- Steadies a battery holder that hangs by its top end inside an upturned paper cup, and carries the socket that it plugs into.
- Datum: the cup's axis, heights from its rim. The inside is 66.7 mm across at 20 mm up and 64.9 mm at 29 mm up, where the part's upper face belongs. A lap seam stands in by 0.3 mm over 9 degrees.
- Holder: 35 mm along x, 18.5 mm along y, middle at (-2.5, -3). It is pushed up through the part, and pulled down again at each battery change.
- Socket: 4.5 mm along x, 7 mm along y, 18 mm tall, middle at (23, 0). It stays put while the plug is pushed in from below.
- Loaded, the holder weighs 66 g and shakes at 100 Hz with about 1.3 N sideways. It shouldn't rattle.
- One per toy, 30,000 toys a year.

A rigid ring would rattle on the holder or jam on the cup's seam, so this is soft: a disc of 6 mm foam sheet. Foam gives at the seam and lets the holder slide through by hand. The outline and both windows are cut together on one steel-rule die, all straight through.

The disc is 65.3 mm across. At its upper edge the cup is 64.9 mm inside, so the foam is squeezed 0.2 mm a side and stays in place while glue sets. Below, the cup widens and leaves a wedge-shaped gap of up to 0.4 mm for that glue.

Each window is 0.5 mm smaller on every side than what it holds: 34 x 17.5 mm for the holder, 3.5 x 6 mm for the socket. That takes up the play against 1.3 N of shaking. The plug's push could shift a socket held by foam alone, so hot melt fixes the socket in its window. The windows' corners are rounded to 1 mm. Between the two windows 6.75 mm of foam remains, and nearly 8 mm outside the socket.

CAD program (build123d, mm):

```python
"""Holder collar. Its own z is the cup's axis, and z = 0 its lower face, 23 mm above the cup's rim. The holder slides through it, and the socket stands in it."""

from math import atan, tan
from build123d import *

RIM_Z = 37  # the cup's rim above the ground that the toy stands on
CUP_H = 82
MOUTH_D = 71  # outside of the wall, at the roll
BASE_D = 55  # outside of the wall, at the closed end
BOARD = 0.3
ROLL_D = 2.5
HOLDER_W = 35
HOLDER_H = 18.5
HOLDER_AT = (-2.5, -3)  # its middle from the cup's axis, in x and y
COLLAR_Z, COLLAR_T, COLLAR_R = 60, 6, 1  # the foam's lower face above that ground, its thickness, and the radius of the windows' corners
COLLAR_SQUEEZE = 0.2  # on the wall, at its upper edge; glue fills the taper below
COLLAR_GRIP = 0.5  # on each side of the holder and of the socket
SOCKET_X = 23
SOCKET_W = 7
SOCKET_T = 4.5
TAPER = atan((MOUTH_D - BASE_D) / 2 / (CUP_H - ROLL_D / 2))  # the wall's lean, in radians
COLLAR_WINDOWS = [(at, length - 2 * COLLAR_GRIP, width - 2 * COLLAR_GRIP) for at, length, width in ((HOLDER_AT, HOLDER_W, HOLDER_H), ((SOCKET_X, 0), SOCKET_T, SOCKET_W))]


def wall_r(h):
    """The outside of the cup's wall, h above its rim."""
    return BASE_D / 2 + (CUP_H - h) * tan(TAPER)


COLLAR_D = 2 * (wall_r(COLLAR_Z + COLLAR_T - RIM_Z) - BOARD + COLLAR_SQUEEZE)

with BuildPart() as collar:
    with BuildSketch():
        Circle(COLLAR_D / 2)
        for at, length, width in COLLAR_WINDOWS:
            with Locations(at):
                RectangleRounded(length, width, COLLAR_R, mode=Mode.SUBTRACT)
    extrude(amount=COLLAR_T)

result = collar.part
```
